Each suction pad of a glass lifter rocks about 5° either way on one cross pin. Crews pull the pin by hand on site to change a pad.

- It passes a 50 mm wide square tube with 12 mm holes and walls of 4.8 mm, and a bracket on each side with a 12.5 mm hole. In some places a spigot with 12.5 mm holes lies inside the tube.
- The brackets' inner faces are 54 mm apart at the pin. Their outer faces are 71 mm apart, up to 72 mm with casting scatter.
- Ribs leave a flat of 30 mm across round each bracket hole.
- Load: 3.9 kN across the pin, from tube to brackets.
- It must not work out in either direction, whichever way the lifter hangs.
- Rain and dirt.
- Quantity: 1,200 a year.

The pin is loaded in two shear planes and bent a little between tube wall and bracket. With 1.95 kN a side over some 8.6 mm the bending is 17 N m. An 11.8 mm shank has 161 mm³, so it sees 105 MPa, well within C45. The same diameter leaves 0.2 mm of play in the tube's holes, so it slides out by hand.

It is turned from bar in one piece and zinc plated against rain. A 19 mm head, 5 mm thick, stops it on one side and fits between the ribs. On the other side a groove, 9 mm in diameter and 1.15 mm wide, takes an E-clip. The groove starts 72.5 mm from the head, so the clip still goes on over the widest castings. Behind it the shank runs on for a short collar and then tapers by 1.5 mm in radius, which finds the holes when the pin is pushed in.

The part in build123d (millimetres):

```python
"""Pad pin."""

from build123d import *

ON_BASE = (Align.CENTER, Align.CENTER, Align.MIN)
DRILL_POINT = 0.3  # length of a 118 degree point, in diameters
PAD_PIN_D = 12
PIN_PLAY = 0.2


def pin_outline(d, head_d, head_h, grip, groove_d, groove_w):
    r = (d - PIN_PLAY) / 2
    return [(head_d / 2 - 0.5, -head_h), (head_d / 2, 0.5 - head_h), (head_d / 2, 0), (r, 0), (r, grip), (groove_d / 2, grip),
            (groove_d / 2, grip + groove_w), (r, grip + groove_w), (r, grip + 3.5), (r - 1.5, grip + 6)]


PAD_PIN_GRIP = 72.5
PAD_PIN_OUTLINE = pin_outline(PAD_PIN_D, 19, 5, PAD_PIN_GRIP, 9, 1.15)


def outline(corners, plane=Plane.XY):
    """A sketch through corners (x, y) or (x, y, radius)."""
    with BuildSketch(plane) as sketch:
        Polygon(*[c[:2] for c in corners], align=None)
        for x, y, radius in (c for c in corners if len(c) == 3):
            fillet(sketch.vertices().sort_by_distance((x, y, 0))[0], radius)
    return sketch.sketch


def turned(profile, bore=0):
    """Revolves an outside profile about Z, round a plain bore."""
    revolve(outline([(bore / 2, profile[0][1]), *profile, (bore / 2, profile[-1][1])], Plane.XZ), Axis.Z)


def rod(d, low, high, plane=Plane.XY, mode=Mode.ADD):
    with Locations(plane.offset(low)):
        Cylinder(d / 2, high - low, align=ON_BASE, mode=mode)


def drill(holes):
    for h in holes:
        plane, d = Plane(h.at, z_dir=h.along), h.ream or h.d
        rod(d, 0, h.depth, plane, Mode.SUBTRACT)
        with Locations(plane.offset(h.depth)):
            Cone(d / 2, 0, DRILL_POINT * d, align=ON_BASE, mode=Mode.SUBTRACT)
        if h.tap:
            rod(h.tap, 0, h.tap_depth, plane, Mode.SUBTRACT)
        if h.sink:
            lead_in(plane, d, (h.sink - d) / 2)


def lead_in(plane, d, size=0.5):
    """Chamfers the mouth of a bore that runs along the plane's normal."""
    with Locations(plane):
        Cone(d / 2 + size, d / 2 - size, 2 * size, align=ON_BASE, mode=Mode.SUBTRACT)


profile = PAD_PIN_OUTLINE
bore = 0
holes = ()

with BuildPart() as part:
    turned(profile, bore)
    drill(holes)

result = part.part
```
